- A squat rack's sliding tubes each need a lower bearing on the tail, inside the outer tube. 50,000 a year.
- Datum: the inner tube's end. It is 45 mm square outside and 40 mm inside, with 8 mm holes in its left and right walls, 18 mm up. A seam bead runs along the middle of one face.
- Outer tube: 47 mm square bore, with a seam bead inside it too, along the middle of one face. At its mouth a liner fills the corners and leaves 32 mm free in the middle of each face; this part must pass there.
- A 10 mm spring pin, pushed with 15 to 27 N, enters from the rear and reaches to 10.5 mm from the tube's axis.
- If an upright tube is raised past its last hole and let go, the pin must not hold it up by its tail. The lightest assembly weighs 33 N.
- Room below the tube's end: 32 mm.
- Side load: up to 3,000 N.

The pin decides the lower half. A flat tail would sit on it, so I put a wedge underneath, 30 mm long. It narrows from 45.4 to 20 mm front to rear. Its tip is 10 mm from the axis and so slips past a pin that reaches to 10.5. The 23 degree flanks then push the pin back as the tube sinks. I estimate 28 N is needed against 33 N of weight, a thin margin to be tested. The wedge is hollow, with sides and floor of 2.4 mm and flanks of 2.0 to 2.2, to mould evenly.

For the bearing, eight leaves 0.6 mm thick, 6.5 mm wide and 12 mm long stand outside the tube, two on each face. They stay clear of the seam and inside the 32 mm openings. Two of them share 3,000 N at 19 MPa, which PA6 should bear; a load test must confirm it. They leave 0.3 mm a side at the root and 0.17 at the tips.

Two tongues snap into the 8 mm holes by barbs. Notches beside them let the mould form the catches without side cores.

CAD program (FreeCAD, mm):

```python
"""Tail glide. A shoe on the inner tube's tail (z = 0); its leaves run in the outer tube, and two tongues snap into the inner one"""

import math

import FreeCAD as App
import Part
from FreeCAD import Vector

TUBE, INNER, TUBE_R = 50, 45, 3
INNER_WALL = 2.5
GLIDE, LEAF, LEAF_L, LEAF_AT, LEAF_W = 46.4, 0.6, 12, 11.75, 6.5  # the glide's leaves lie between the tubes, two on each face
GLIDE_HEAD, GLIDE_HEAD_W, GLIDE_LEAD = 3, 44.4, 20
KEEL, KEEL_W, KEEL_ROOT, KEEL_TIP, KEEL_WALL = 30, 14, 45.4, 20, 2.4  # a wedge under the tail, so that the pin finds no hold there
TONGUE_AT, TONGUE_T, TONGUE_W, TONGUE_L = 19.2, 2, 8, 22  # AT: its outer face, which clears the bead
GLIDE_LATCH = 18
BARB_W, BARB_H, BARB_LAND, BARB_L, BARB_BACK = 4, 0.8, 1, 6, 3.1  # BACK: its catch, from the hole's centre
GLIDE_CATCH = GLIDE_LATCH - BARB_BACK
DRAFT = 0.6

ORIGIN, X, Z = Vector(0, 0, 0), Vector(1, 0, 0), Vector(0, 0, 1)


def rect(width, length, x, z):
    w, l = width / 2, length / 2
    return Part.makePolygon(
        [Vector(x - w, -l, z), Vector(x + w, -l, z), Vector(x + w, l, z), Vector(x - w, l, z), Vector(x - w, -l, z)]
    )


def rounded_rect(width, length, radius, z):
    x, y, r = width / 2 - radius, length / 2 - radius, radius
    return Part.Wire([
        Part.makeLine(Vector(x + r, -y, z), Vector(x + r, y, z)),
        Part.makeCircle(r, Vector(x, y, z), Z, 0, 90),
        Part.makeLine(Vector(x, y + r, z), Vector(-x, y + r, z)),
        Part.makeCircle(r, Vector(-x, y, z), Z, 90, 180),
        Part.makeLine(Vector(-x - r, y, z), Vector(-x - r, -y, z)),
        Part.makeCircle(r, Vector(-x, -y, z), Z, 180, 270),
        Part.makeLine(Vector(-x, -y - r, z), Vector(x, -y - r, z)),
        Part.makeCircle(r, Vector(x, -y, z), Z, 270, 360),
    ])


def tapered_block(width, length, height, taper):
    """A block that stands centred on z = 0; its four sides lean in by the taper."""
    w, l = width / 2, length / 2
    lean = height * math.tan(math.radians(taper))
    block = Part.makeWedge(-w, 0, -l, lean - l, lean - w, w, height, l, l - lean, w - lean)
    return block.rotated(ORIGIN, X, 90)


def both_sides(shape):
    return shape.fuse(shape.rotated(ORIGIN, Z, 180))


def barb_notches(inside, outside, catch):
    """Two notches that run from the barbs' catches out past z = 0; the mould forms the catches through them."""
    width, length = outside - inside, BARB_W + 0.4
    spread = 2 * (2 * catch) * math.tan(math.radians(1))
    middle = (inside + outside) / 2
    notch = Part.makeLoft(
        [rect(width, length, middle, catch), rect(width + spread, length + spread, middle, -catch)], True
    )
    return both_sides(notch)


def glide_notches():
    return barb_notches(TONGUE_AT - 0.2, TUBE / 2 - 1, GLIDE_CATCH)


def glide_block(width):
    """The glide's leaves lean out by their draft, and give to a bore that is on the small side."""
    return tapered_block(width, width, LEAF_L, -DRAFT)


def leaf_strips(length, height, taper):
    """Four crossing strips, whose ends are the glide's eight leaves."""
    strip = tapered_block(LEAF_W, length, height, taper)
    strips = [strip.translated(Vector(x, 0, 0)) for x in (-LEAF_AT, LEAF_AT)]
    strips += [s.rotated(ORIGIN, Z, 90) for s in strips]
    return strips[0].multiFuse(strips[1:])


def head_block():
    """A square block with round corners, which narrows by its lead."""
    half, core = GLIDE_HEAD_W / 2, GLIDE_HEAD_W / 2 - TUBE_R
    lean = GLIDE_HEAD * math.tan(math.radians(GLIDE_LEAD))
    profile = Part.makePolygon([
        Vector(-half, -core, 0),
        Vector(half, -core, 0),
        Vector(half - lean, -core, GLIDE_HEAD),
        Vector(lean - half, -core, GLIDE_HEAD),
        Vector(-half, -core, 0),
    ])
    bar = Part.Face(profile).extrude(Vector(0, 2 * core, 0))
    corner = Part.makeCone(TUBE_R, TUBE_R - lean, GLIDE_HEAD, Vector(core, core, 0), Z, 90)
    corners = [corner.rotated(ORIGIN, Z, angle) for angle in (0, 90, 180, 270)]
    return bar.multiFuse([bar.rotated(ORIGIN, Z, 90)] + corners)


def keel(inset=0):
    """Its flanks press the pin back, so a tube that is let go past its last hole sinks until that hole catches."""
    root = rounded_rect(KEEL_W - 2 * inset, KEEL_ROOT - 2 * inset, 1.2, 0)
    tip = rounded_rect(KEEL_W - 1 - 2 * inset, KEEL_TIP + inset - 2 * inset, 1.2, inset - KEEL)
    return Part.makeLoft([root, tip], True)


leaves = (
    glide_block(GLIDE)
    .cut(glide_block(GLIDE - 2 * LEAF))
    .common(leaf_strips(TUBE, LEAF_L, DRAFT))
)

# turned to face down, so the head narrows away from the tail
head = (
    head_block()
    .fuse(leaf_strips(GLIDE, GLIDE_HEAD, GLIDE_LEAD))
    .removeSplitter()
    .rotated(ORIGIN, X, 180)
)

tongues = both_sides(
    tapered_block(TONGUE_T, TONGUE_W, TONGUE_L, DRAFT).translated(Vector(TONGUE_AT - TONGUE_T / 2, 0, 0))
)

tip, root = INNER / 2 - INNER_WALL + BARB_H, TONGUE_AT - BARB_H
barb = Part.makePolygon([
    Vector(root, -BARB_W / 2, GLIDE_CATCH),
    Vector(tip, -BARB_W / 2, GLIDE_CATCH),
    Vector(tip, -BARB_W / 2, GLIDE_CATCH + BARB_LAND),
    Vector(root, -BARB_W / 2, GLIDE_CATCH + BARB_L),
    Vector(root, -BARB_W / 2, GLIDE_CATCH),
])
barbs = both_sides(Part.Face(barb).extrude(Vector(0, BARB_W, 0)))

result = (
    head.fuse(leaves)
    .fuse(keel())
    .cut(keel(KEEL_WALL))
    .fuse(tongues)
    .fuse(barbs)
    .cut(glide_notches())
    .removeSplitter()
)
Part.show(result)
```
